Fingers turn this part to set a clip's height; it also holds the clip's stack together with a fixed spring squeeze. Datum: the top face of the post that it is locked into.

Going down, the post has a 4.1 mm seat, 2.5 mm deep, then an M3 x 0.5 thread usable to 8.3 mm. Going up, the stack is a shoe of 1.3 mm, a clip of 1 mm, a washer of 1 mm and a wave spring that must be 2.7 mm high; the bores are 4.2 mm or more. The spring is 5.8 mm across and needs a full stop above it.

Guide lugs on both sides end 9.5 mm up, and fingers must get a hold above them. Nothing may pass 13.6 mm, the top of the plate, with the clip set for the usual 2.4 mm flange; for the tallest, 8 mm, the post rises 5.6 mm and takes this part with it. The plate's body stands 8.25 mm from the axis. Fingers grip from the lugs' sides, so half a fingertip's width has to fit between.

Turning takes about 60 N·mm. A lean on the clip pulls up with 130 N. Ethanol wipes, 1,600 a year.

The spring's squeeze should not depend on how hard someone tightens, so this is a shoulder screw. The 4 mm shank is 2.5 + 1.3 + 1 + 1 + 2.7 = 8.5 mm long; its shoulder meets the floor of the seat and fixes the gap.

Below it is an M3 stud, 5 mm long, which ends 0.8 mm before the thread does. A 1.1 mm relief groove lets the shoulder seat fully. It is the weakest section: 2.3 mm across, 4.2 mm², so 130 N gives 31 MPa of plain tension.

The head is 6 mm across, enough to cover the spring. The 5.2 mm that it leaves to the plate is too narrow for a fingertip, so the fingers pinch it from the lugs' sides: the 8.25 mm beside the axis takes half of a fingertip 16 mm wide, and a broader thumb sits further out. The head is 7.5 mm high and ends at 13.5 mm, just under the limit, with 4 mm to grip above the lugs. Set for an 8 mm flange, it stands 5.5 mm above the plate, and anything that passes over must clear it. At 60 N·mm each fingertip pushes with 10 N, hence a straight knurl of 24 grooves.

Stainless 303 turns well, and everything lies on one axis, so it comes off the bar.

The part in CadQuery (millimetres):

```python
"""Thumb screw. A shoulder screw: its shank fixes the wave spring's squeeze.

The origin is on the head's underside, 6 mm above the post's top face; +Z points up.
"""

import cadquery as cq

CLIP_T = 1
SHOE_T = 1.3
WAVE_GAP = 2.7
WASHER_T = 1
HEAD_D = 6
HEAD_H = 7.5
SCREW_CHAMFER = 0.5
KNURL_TEETH, KNURL_DEPTH = 24, 0.2
SHANK_D = 4
SEAT_DEPTH = 2.5
STUD_D = 3
STUD_L = 5
RELIEF_D = 2.3
RELIEF_W = 1.1
SHANK_L = WAVE_GAP + WASHER_T + CLIP_T + SHOE_T + SEAT_DEPTH

screw = (
    cq.Workplane("XY")
    .circle(HEAD_D / 2)
    .extrude(HEAD_H)
    .faces("<Z")
    .workplane()
    .circle(SHANK_D / 2)
    .extrude(SHANK_L)
    .faces("<Z")
    .workplane()
    .circle(RELIEF_D / 2)
    .extrude(RELIEF_W)
    .faces("<Z")
    .workplane()
    .circle(STUD_D / 2)
    .extrude(STUD_L - RELIEF_W)
    .faces("<Z or >Z")
    .edges()
    .chamfer(SCREW_CHAMFER)
)

# straight knurl
knurl = (
    cq.Workplane("XY")
    .polarArray(HEAD_D / 2, 0, 360, KNURL_TEETH)
    .polygon(4, 2 * KNURL_DEPTH)
    .extrude(HEAD_H)
)

result = screw.cut(knurl)
```
